A hand brace needs its crank: one member that joins the head, the handle and the ratchet body, with the handle swinging at 127 mm radius. Measured along the boring axis from the centre of its head end, the handle's middle is at 139.2 mm and the ratchet arm's centreline at 207.2 mm, square to the axis; that arm ends 32 mm from the axis, sits 19 mm deep in the body, and is crossed at 38 mm from the axis by a 4 mm pin parallel to it. The handle and its two end collars need 79.6 mm of straight, each collar being crimped into the crank 34.3 mm from the handle's middle; the head's sleeve needs 20 mm of straight and a shoulder screw with 8 mm of M4 thread. The neighbours' bores are made to suit. Loads are 300 N along the axis and 25 N m about it; 10,000 a year, kept in damp sheds.

The push bends the handle leg with 300 N × 127 mm = 38.1 N m. In 11.112 mm bar that is 283 MPa, too much for mild steel, so I use ground 42CrMo4 bought toughened. It is bent cold and chromed.

One bend radius, 22 mm, serves all three corners. It leaves 89 mm of straight on the handle leg, enough for the 79.6 mm needed. The head arm slopes at 9 degrees.

Holes stay away from the bends. The head end is tapped M4, 10 mm deep, with the drill going on to 14 mm. The 4 mm cross hole lies inside the body's seat, where the body shares the load. The two collar dimples, 2.5 mm across, are in the side of the rod, on the neutral line for the push. Both ends have a 0.8 mm chamfer to lead them in.

The model, in FreeCAD:

```python
"""Frame. Drawn head down, the crank along +x. z runs along the boring axis from the middle of the head's palm face, so the rod's head end is at z = 18.8."""

from math import radians, sin, tan

import FreeCAD as App
import Part
from FreeCAD import Vector

THROW = 127
ROD_D, ROD_CHAMFER = 11.112, 0.8  # 7/16 inch ground bar, h8, toughened as sold
BEND_R = 22
ARM_SLOPE, KNEE_Z = 9, 76  # the head arm, and where it meets the axis
ARM_Z = 226  # the chuck arm
ROD_END_X = 32  # inside the ratchet body
RETAINER_D, ROD_PILOT_D, ROD_TAP_DEPTH, ROD_DRILL_DEPTH = 4, 3.3, 10, 14  # M4 in the head end
DRILL_POINT = 118
HANDLE_Z, HANDLE_PLAY = 158, 0.3
HANDLE_L = 72
SLEEVE_L = 4
DIMPLE_D, DIMPLE_DEPTH = 2.5, 0.2  # in the rod's side, where thrust doesn't stress it; the crimp sinks the sleeve into it
COLLAR_REACH = HANDLE_L / 2 + HANDLE_PLAY
HEAD_H = 22
FLANGE_SUNK = 1
FLANGE_TOP = HEAD_H - FLANGE_SUNK
SPIGOT_L = 10
WEB_T = 3.3
BEARING_H = 4.5
QUILL_Z = FLANGE_TOP - SPIGOT_L
ROD_END_Z = QUILL_Z + WEB_T + BEARING_H
STOP_PIN_X = 38
STOP_PIN_D = 4


def point_length(d):
    return d / 2 / tan(radians(DRILL_POINT / 2))


def drilled(d, depth):
    """A blind hole along -z that ends in the drill's point."""
    down = Vector(0, 0, -1)
    bore = Part.makeCylinder(d / 2, depth, Vector(0, 0, 0), down)
    point = Part.makeCone(d / 2, 0, point_length(d), Vector(0, 0, -depth), down)
    return bore.fuse(point)


def rounded_path(corners, r):
    """An open wire through the corners, each inner one rounded to r."""
    edges = []
    start = corners[0]
    for before, corner, after in zip(corners, corners[1:], corners[2:]):
        back = (before - corner).normalize()
        ahead = (after - corner).normalize()
        half = back.getAngle(ahead) / 2
        arc_start = corner + back * (r / tan(half))
        arc_mid = corner + (back + ahead).normalize() * (r / sin(half) - r)
        arc_end = corner + ahead * (r / tan(half))
        edges.append(Part.LineSegment(start, arc_start).toShape())
        edges.append(Part.Arc(arc_start, arc_mid, arc_end).toShape())
        start = arc_end
    edges.append(Part.LineSegment(start, corners[-1]).toShape())
    return Part.Wire(edges)


FRAME_CORNERS = ((0, ROD_END_Z), (0, KNEE_Z), (THROW, KNEE_Z + THROW * tan(radians(ARM_SLOPE))), (THROW, ARM_Z), (ROD_END_X, ARM_Z))
DIMPLES_Z = [HANDLE_Z + s * (COLLAR_REACH - SLEEVE_L / 2) for s in (-1, 1)]

path = rounded_path([Vector(x, 0, z) for x, z in FRAME_CORNERS], BEND_R)
profile = Part.Wire([Part.Circle(Vector(0, 0, ROD_END_Z), Vector(0, 0, 1), ROD_D / 2).toShape()])
frame = path.makePipeShell([profile], True, False)
end_edges = [e for f in frame.Faces if isinstance(f.Surface, Part.Plane) for e in f.Edges]
frame = frame.makeChamfer(ROD_CHAMFER, end_edges)

for d, depth in ((RETAINER_D, ROD_TAP_DEPTH), (ROD_PILOT_D, ROD_DRILL_DEPTH)):
    hole = drilled(d, depth).rotated(Vector(0, 0, 0), Vector(1, 0, 0), 180)
    frame = frame.cut(hole.translated(Vector(0, 0, ROD_END_Z)))

frame = frame.cut(Part.makeCylinder(STOP_PIN_D / 2, 2 * ROD_D, Vector(STOP_PIN_X, 0, ARM_Z - ROD_D)))

dimple = drilled(DIMPLE_D, DIMPLE_DEPTH).rotated(Vector(0, 0, 0), Vector(1, 0, 0), -90)
for z in DIMPLES_Z:
    frame = frame.cut(dimple.translated(Vector(THROW, ROD_D / 2, z)))

result = frame
Part.show(result)
```
